- Job: holds the stump of an above-knee amputee (left leg) by suction, and passes the load to the prosthesis below. 5 a year, each from the wearer's scan.
- Datum: centre of the underside; z up, toes toward -y, outer side +x.
- Limb: ends at z = 29, on a poured foam cushion 15 thick. About 99 x 99 mm at z = 51, 115 x 115 at 106 and 130 x 128 at 166, leaning toward the inner side going up. The sitting bone is carried at the top, behind and on the inner side.
- Below: a 50 mm square metal plate with four M6 on a 36 mm square. Each screw runs in a metal sleeve 10 mm across.
- Inside, on the floor: a bonded metal plate, 54 x 54 x 5, corners R12.
- Air valve: body 16 mm, flange 22, facing the inner side at x = -59, y = 5, z = 45.
- Load at every step: 1,130 N with 130 N m, front to back. Worn against the skin.

No two stumps are alike, so the socket is printed in PA12 powder straight from the scan, without a mould. Sintered nylon is slightly porous: left bare, it can let the suction leak away through the wall and the leg slip off. The inside is therefore sealed from floor to brim with two brushed coats of skin-safe, flexible polyurethane, about 0.1 mm together, which leaves the fit as it is. They go on after the floor plate is bonded, so that its glue grips bare nylon, and cure before the cushion is poured. The valve is glued in before them. Its body reaches only 6 mm into wall and boss, which are about 8 mm thick there, so the coats also cover the rest of the hole's edge, up to the body, and are kept out of the valve's air passage. Each socket must be shown to hold its vacuum before it is worn.

The 130 N m enter through a 50 mm plate and have to spread into a shell about twice as wide. The floor is therefore 14 mm thick and meets the wall in a cove of R5. The wall is 5 mm low down and thins to 3 mm above, where the limb shares the load. I estimate about 11 MPa in floor and cove, against 15 to 18 that printed nylon lasts at; a fatigue test must confirm it.

Nylon creeps under a screw head. The four floor holes are 10.2 mm, so that the metal sleeves take the clamping force.

The brim flares all round and turns out into a shelf for the sitting bone. It is cut at 15 degrees, low at the groin and high over the hip, and rounded to R2.5 for the skin. A 24 mm boss gives the valve a flat seat on the curved wall, with a 16.2 mm hole.

CAD program (FreeCAD, mm):

```python
"""Socket. The origin is on the knee's axis: the centre of the underside lies at x = 0, y = -5, z = 71.7."""

import math
import FreeCAD as App
import Part
from FreeCAD import Vector

CRANK, CRANK_ANGLE = 40, 48  # sizes of the knee below, which here only help to set the height of the underside, SOCKET_SEAT
CRANK_Z = CRANK * math.sin(math.radians(CRANK_ANGLE))
ARM_RADIUS = 11
PAD_TOP = CRANK_Z + ARM_RADIUS
ADAPTER_Y = -5
ADAPTER_THICK = 5
ADAPTER_HOLES = 36
RECEIVER_PLATE = 6
DOME_RIM = 1.5
RECEIVER_HIGH = 18.5
SOCKET_SEAT = PAD_TOP + ADAPTER_THICK + DOME_RIM + RECEIVER_HIGH + RECEIVER_PLATE
SOCKET_ROWS = ((65, -29, 29, -34, 24, 2.9, 2.9, -5, 0), (87, -44, 42, -48, 39, 2.4, 2.4, -5, 0), (120, -56, 49, -54, 51, 2.2, 2.2, -2, 0),
               (175, -68, 53, -57, 64, 2.1, 2.1, 3, 4), (235, -80, 56, -60, 74, 2.4, 2.2, 8, 12), (262, -83, 58, -61, 77, 2.7, 2.3, 10, 15))
BRIM_OUTSIDE = ((274, -87, 60, -64, 84, 2.8, 2.3, 10, 15), (282, -97, 65, -71, 101, 2.9, 2.3, 10, 15), (292, -99, 66, -73, 104, 2.9, 2.3, 10, 15))
BRIM_INSIDE = ((274, -85, 59, -63, 80, 2.8, 2.3, 10, 15), (283, -91, 62, -67, 89, 2.9, 2.3, 10, 15), (292, -104, 69, -77, 108, 2.9, 2.3, 10, 15))
BRIM_Z, BRIM_RADIUS = 289, 2.5
SOCKET_WALL = 3  # porous as printed: the inside is sealed with about 0.1 of polyurethane, which isn't drawn
SOCKET_FLOOR = 14
SOCKET_COVE = 5
LOW_WALL = 5
LOW_ROWS = 2
FLOOR_SLEEVE_D = 10  # the screws clamp on these sleeves, so that the nylon's creep doesn't slacken them
VALVE_Z, VALVE_D, VALVE_SEAT = 117, 16, 59

ADAPTER_PATTERN = [Vector(x * ADAPTER_HOLES / 2, y * ADAPTER_HOLES / 2, 0) for x in (-1, 1) for y in (-1, 1)]


def spline(points, start, end):
    """A smooth cubic edge through points at parameters 0, 1, 2..., with the derivatives start and end at its ends."""
    n = len(points) - 1
    first, last = points[0] + start * (1 / 3), points[-1] - end * (1 / 3)
    # the inner poles solve a tridiagonal system, whose other two diagonals are all 1
    diagonal = [3.5] + [4.0] * (n - 3) + [3.5]
    poles = [p * 6 for p in points[1:-1]]
    poles[0] = poles[0] - first * 1.5
    poles[-1] = poles[-1] - last * 1.5
    for k in range(1, n - 1):
        factor = 1 / diagonal[k - 1]
        diagonal[k] -= factor
        poles[k] = poles[k] - poles[k - 1] * factor
    poles[-1] = poles[-1] * (1 / diagonal[-1])
    for k in reversed(range(n - 2)):
        poles[k] = (poles[k] - poles[k + 1]) * (1 / diagonal[k])
    curve = Part.BSplineCurve()
    curve.buildFromPolesMultsKnots([points[0], first, *poles, last, points[-1]], [4] + [1] * (n - 1) + [4],
                                   [float(k) for k in range(n + 1)], False, 3)
    return curve.toShape()


def loft_section(x0, x1, y0, y1, n_above, n_below, mid):
    """The outline in the XY plane: x0 to x1 wide at y = mid, y0 to y1 high. n: 2 an ellipse, 3 full, 6 nearly square."""
    x, half, edges = (x0 + x1) / 2, (x1 - x0) / 2, []
    for high, power in ((y1 - mid, n_above), (y0 - mid, n_below)):
        turns = [k * math.pi / 400 for k in range(401)]
        rise = [abs(math.sin(t)) ** (2 / power) if 0 < k < 400 else 0 for k, t in enumerate(turns)]
        fine = [Vector(x + half * math.copysign(abs(math.cos(t)) ** (2 / power), math.cos(t)), mid + high * r, 0) for t, r in zip(turns, rise)]
        run = [0]
        for a, b in zip(fine, fine[1:]):
            run.append(run[-1] + (b - a).Length)
        points = [fine[0]]
        for k in range(1, 12):
            s = run[-1] * k / 12
            i = max(j for j, r in enumerate(run) if r <= s)
            points.append(fine[i] + (fine[i + 1] - fine[i]) * ((s - run[i]) / (run[i + 1] - run[i])))
        points.append(fine[-1])
        way = math.copysign(run[-1] / 12, high)
        edges.append(spline(points, Vector(0, way, 0), Vector(0, -way, 0)))
    return Part.Wire(edges)


def even_rows(rows, count=22):
    """Rows at even steps, on curves that pass through the given ones and never overshoot them."""
    steps = [math.hypot(b[0] - a[0], max(abs(v - u) for u, v in zip(a[1:5], b[1:5]))) for a, b in zip(rows, rows[1:])]
    rates = [[(v - u) / h for u, v in zip(a, b)] for a, b, h in zip(rows, rows[1:], steps)]
    slopes = [rates[0], *([2 * p * q / (p + q) if p * q > 0 else 0 for p, q in zip(a, b)] for a, b in zip(rates, rates[1:])), rates[-1]]
    out = []
    for i in range(count):
        s, k = i * sum(steps) / (count - 1), 0
        while k < len(steps) - 1 and s > steps[k]:
            s, k = s - steps[k], k + 1
        t, h = s / steps[k], steps[k]
        out.append([(1 + 2 * t) * (1 - t) ** 2 * a + t * (1 - t) ** 2 * h * p + t * t * (3 - 2 * t) * b + t * t * (t - 1) * h * q
                    for a, b, p, q in zip(rows[k], rows[k + 1], slopes[k], slopes[k + 1])])
    return out


def socket_body(rows):
    """A smooth solid through the socket's rows, each tilted toward the hip."""
    sections = []
    for z, *row, tilt in even_rows(rows, 34):
        section = loft_section(*row)
        section.Placement = App.Placement(Vector(0, 0, z), App.Rotation(Vector(0, 1, 0), -tilt))
        sections.append(section)
    return Part.makeLoft(sections, True, False, False, 8)


def socket_room():
    """The hollow of the socket, from its floor up."""
    walls = [LOW_WALL if k < LOW_ROWS else SOCKET_WALL for k in range(len(SOCKET_ROWS + BRIM_INSIDE))]
    room = socket_body([(z + SOCKET_WALL, x0 + wall, x1 - wall, y0 + wall, y1 - wall, *rest)
                        for (z, x0, x1, y0, y1, *rest), wall in zip(SOCKET_ROWS + BRIM_INSIDE, walls)])
    room = room.common(Part.makeBox(400, 400, 300, Vector(-200, -200, SOCKET_SEAT + SOCKET_FLOOR)))
    bottom = min(room.Faces, key=lambda f: f.CenterOfMass.z)
    return room.makeFillet(SOCKET_COVE, bottom.Edges)


VALVE_PLACE = Vector(-VALVE_SEAT, 0, VALVE_Z)
INWARD = Vector(1, 0, 0)

socket = socket_body(SOCKET_ROWS + BRIM_OUTSIDE)
above_brim = Part.makeBox(400, 400, 150, Vector(-200, -200, 0))
above_brim.Placement = App.Placement(Vector(0, 0, BRIM_Z), App.Rotation(Vector(0, 1, 0), -BRIM_OUTSIDE[-1][-1])) * above_brim.Placement
socket = socket.cut(above_brim)  # low at the groin, high over the hip
socket = socket.fuse(Part.makeCylinder(VALVE_D / 2 + 4, 12, VALVE_PLACE, INWARD))
socket = socket.cut(socket_room())
socket = socket.common(Part.makeBox(400, 400, 400, Vector(-200, -200, SOCKET_SEAT)))
brim = max([f for f in socket.Faces if isinstance(f.Surface, Part.Plane)], key=lambda f: f.CenterOfMass.z)
socket = socket.makeFillet(BRIM_RADIUS, brim.Edges)  # the brim lies against the skin
socket = socket.cut(Part.makeCylinder(VALVE_D / 2 + 0.1, 16, VALVE_PLACE, INWARD))
for place in ADAPTER_PATTERN:
    socket = socket.cut(Part.makeCylinder((FLOOR_SLEEVE_D + 0.2) / 2, SOCKET_FLOOR, Vector(0, ADAPTER_Y, SOCKET_SEAT) + place))

result = socket
Part.show(result)
```
